All cables of a small robot arm enter at the back of its base, through one removable panel that carries the connectors.

Positions are (across, up) in mm, from the base's centre line and mounting face.

- Base: M4 threads at (±63, 16), (±63, 158), (63, 84), (−63, 116). The rear face is 140 wide, from 6 to 168 up at its sides and from 4 to 171 in the middle.
- Main socket at (−30, 62): insert 34 × 72, M4 screws on 42 × 84.
- User socket at (22, 38): insert 26 round, M3 on a 32 square.
- Two capped ports at (−20, 134) and (−48, 134): 14 round, M3 on a 19 square.
- Fuse board inside, on M3 standoffs on a 32 square about (21, 86).
- Earth screw M5 at (55, 101).
- Screw plugs: M8 at (54, 59), (54, 30), (26, 154); M10 at (46, 132).
- Plugs take about 100 N by hand. Sockets are changed from outside. 50 a year.

Sockets have to come off from outside, so their screws need threads in the panel itself and not loose nuts behind it. That sets the thickness. In 4 mm of sheet an M3 has eight turns and an M4 nearly six. The M8 and M10 holes have about three, enough for plugs that only close them.

The outline is 137 × 158 mm with 6 mm corners, which leaves a narrow rim of the base visible all round. Laser cutting makes the outline, the six 4.5 mm screw holes and the socket openings in one step. Each opening is 1 mm larger than its insert, so the screws place the socket and the edge does not.

The threads are cut afterwards in a jig. 5052-H32 cuts cleanly and takes paint. But paint insulates, and a panel painted all over is not safely earthed by its M5 screw. So all threads are masked before painting, and on the inner face a circle of 12 mm round (55, 101), where the earth wire's ring terminal lies. The terminal is then clamped on bare aluminium, out of sight. A milled panel would give nothing more, as every feature goes straight through.

The part in CadQuery (millimetres):

```python
"""Connector panel, laid flat on its outer face: x is across and y is up, as seen from inside the base."""

import cadquery as cq


def grid(us, vs):
    return [(u, v) for u in us for v in vs]


def both(size):
    return -size, size


def around(centre, spots):
    return [(centre[0] + u, centre[1] + v) for u, v in spots]


def oblong(u0, u1, v0, v1, r, thick):
    return (
        cq.Workplane("XY")
        .center((u0 + u1) / 2, (v0 + v1) / 2)
        .rect(u1 - u0, v1 - v0)
        .extrude(thick)
        .edges("|Z")
        .fillet(r)
    )


CLEARANCE = {2.5: 2.9, 3: 3.4, 4: 4.5, 5: 5.5, 6: 6.6, 8: 9}
PANEL, PANEL_THICK = (-68.5, 68.5, 8, 166, 6), 4
PANEL_SCREWS = [*grid(both(63), (16, 158)), (63, 84), (-63, 116)]
MAIN_SOCKET_AT = (-30, 62)
MAIN_SOCKET_SCREWS = grid(both(21), both(42))
USER_SOCKET_AT, USER_SOCKET = (22, 38), 42
BLANK_AT = (21, 86)
DATA_PORTS, DATA_PORT = [(-20, 134), (-48, 134)], 26
AIR_PORTS, EARTH_AT, VENT_AT = [(54, 59), (54, 30), (26, 154)], (55, 101), (46, 132)  # masked before painting: all threads, and a circle of 12 round EARTH_AT on the inner face
FUSE_BOARD_HOLES = grid(both(16), both(16))

PANEL_MAIN_SCREWS = around(MAIN_SOCKET_AT, MAIN_SOCKET_SCREWS)
PANEL_USER_SCREWS = around(USER_SOCKET_AT, grid(both(USER_SOCKET / 2 - 5), both(USER_SOCKET / 2 - 5)))
DATA_PORT_SCREWS = grid(both(DATA_PORT / 2 - 3.5), both(DATA_PORT / 2 - 3.5))
PANEL_PORT_SCREWS = [s for port in DATA_PORTS for s in around(port, DATA_PORT_SCREWS)]
MAIN_INSERT, USER_INSERT = (34, 72), 26

main_opening = (
    cq.Workplane("XY")
    .center(*MAIN_SOCKET_AT)
    .rect(MAIN_INSERT[0] + 1, MAIN_INSERT[1] + 1)
    .extrude(PANEL_THICK)
    .edges("|Z")
    .fillet(3)
)

panel = (
    oblong(*PANEL, PANEL_THICK)
    .cut(main_opening)
    .faces(">Z")
    .workplane(origin=(0, 0, 0))
    .pushPoints(PANEL_SCREWS)
    .hole(CLEARANCE[4])
    .pushPoints([USER_SOCKET_AT])
    .hole(USER_INSERT + 1)
    .pushPoints(DATA_PORTS)
    .hole(15)
)

# threads
for spots, d in (
    (PANEL_USER_SCREWS + PANEL_PORT_SCREWS + around(BLANK_AT, FUSE_BOARD_HOLES), 3),
    (PANEL_MAIN_SCREWS, 4),
    ([EARTH_AT], 5),
    (AIR_PORTS, 8),
    ([VENT_AT], 10),
):
    panel = panel.faces(">Z").workplane(origin=(0, 0, 0)).pushPoints(spots).hole(d)

result = panel
```
